For a rover that drives at 0.2 m/s on hard floors and dry sand, design the tyre of a metal wheel; sixteen are needed a year. The rim is 167 mm across and 56 mm wide. On it stand 21 evenly spaced crossbars, up to a radius of 94 mm, 3.4 mm thick at the rim's surface and 1.4 mm at the tip. Over the last 5.3 mm at the outboard end their tops slope down to a radius of 86.5 mm. A steering arm passes 102.5 mm above the axle, and its heel stands 31 mm inboard of the rim's middle. The wheel carries 74 N, drives with up to 9 N m, and may drop off a 100 mm rock. The tyre must not creep round the rim or work its way inboard.

Natural rubber, pressed in a two-part mould, gives grip and takes the crossbars' shape. The outside is moulded 200 mm across and 58 mm wide. Stretched over the rim it grows to about 200.7 mm across, which leaves 2.1 mm under the arm and 2 mm beside its heel.

Slots in the bore fit the crossbars, so the 9 N m goes through 21 keys and not through glue alone. The slots are open at the inboard face, and the tyre slides on from outboard. From 5.3 to 2 mm short of the bars' outboard ends, rubber fills the space above their slopes. It comes to rest on them and stops the tyre there. The bore is 0.8 mm smaller than the rim, so it grips before it is glued.

The bars' tips keep 6 mm of rubber over them on hard ground. Between the bars, 21 windows of 17 x 7 mm run right through, which saves weight and lets the tread give. Sixty-three grooves, 0.8 mm deep, cross the tread.

CAD program (CadQuery, mm):

```python
"""Tyre. It is stretched over the rim from outboard, until the ends of its slots lie on the grousers' tapers."""

import cadquery as cq

TYRE_R, TYRE_W = 100, 58
LEAD_IN = 0.5
RIM_R, RIM_T, RIM_W = 81.5, 2, 56
GROUSERS = 21
TREAD_LINES = 63
GROUSER_R, GROUSER_ROOT, GROUSER_TIP, GROUSER_TAPER = 94, 3.6, 1.4, 6
TREAD_T, TREAD_EDGE, TREAD_LINE, TYRE_RECESS, TYRE_WINDOW, TYRE_WINDOW_R = 2.5, 1, 0.8, 1, (17, 7), 90.5
TYRE_STRETCH, SLOT_MOUTH = 0.4, 2


def turned(profile):
    """A half section (radius, z) to revolve about z."""
    return cq.Workplane("XZ").polyline(profile).close().revolve(360, (0, 0, 0), (0, 1, 0))


def grouser_section(z=0):
    """Stands on the rim, along +x."""
    return (
        cq.Workplane("XY", origin=(0, 0, z))
        .polyline([(RIM_R + 1, -GROUSER_ROOT / 2), (GROUSER_R, -GROUSER_TIP / 2), (GROUSER_R, GROUSER_TIP / 2), (RIM_R + 1, GROUSER_ROOT / 2)])
        .close()
    )


def grouser_bar():
    """Its outboard end is tapered."""
    taper = (
        cq.Workplane("XZ")
        .polyline([(RIM_R + RIM_T + 3, RIM_W / 2), (GROUSER_R + 1, RIM_W / 2 - GROUSER_TAPER), (GROUSER_R + 1, RIM_W / 2)])
        .close()
        .extrude(GROUSER_ROOT, both=True)
    )
    return grouser_section().extrude(RIM_W / 2, both=True).cut(taper)


bore, band, edge, grouser = RIM_R + RIM_T - TYRE_STRETCH, TYRE_R - TREAD_T, TYRE_W / 2, grouser_bar()
half = [(bore, edge - TYRE_RECESS - LEAD_IN), (bore + LEAD_IN, edge - TYRE_RECESS), (band, edge - TYRE_RECESS), (band, edge), (TYRE_R - TREAD_EDGE, edge), (TYRE_R, edge - TREAD_EDGE)]
tyre = turned(half + [(r, -z) for r, z in half[::-1]])

slot = grouser.union(grouser_section(RIM_W / 2 - SLOT_MOUTH).extrude(edge)).val()
slots = cq.Workplane("XY").polarArray(0, 0, 360, GROUSERS).eachpoint(lambda loc: slot.moved(loc))

windows = (
    cq.Workplane("XY")
    .polarArray(TYRE_WINDOW_R, 180 / GROUSERS, 360, GROUSERS)
    .slot2D(*TYRE_WINDOW, angle=90)
    .extrude(edge, both=True)
)
tread_lines = (
    cq.Workplane("XY")
    .polarArray(TYRE_R, 180 / TREAD_LINES, 360, TREAD_LINES)
    .rect(2 * TREAD_LINE, TREAD_LINE)
    .extrude(edge, both=True)
)

result = tyre.cut(slots).cut(windows).cut(tread_lines)
```
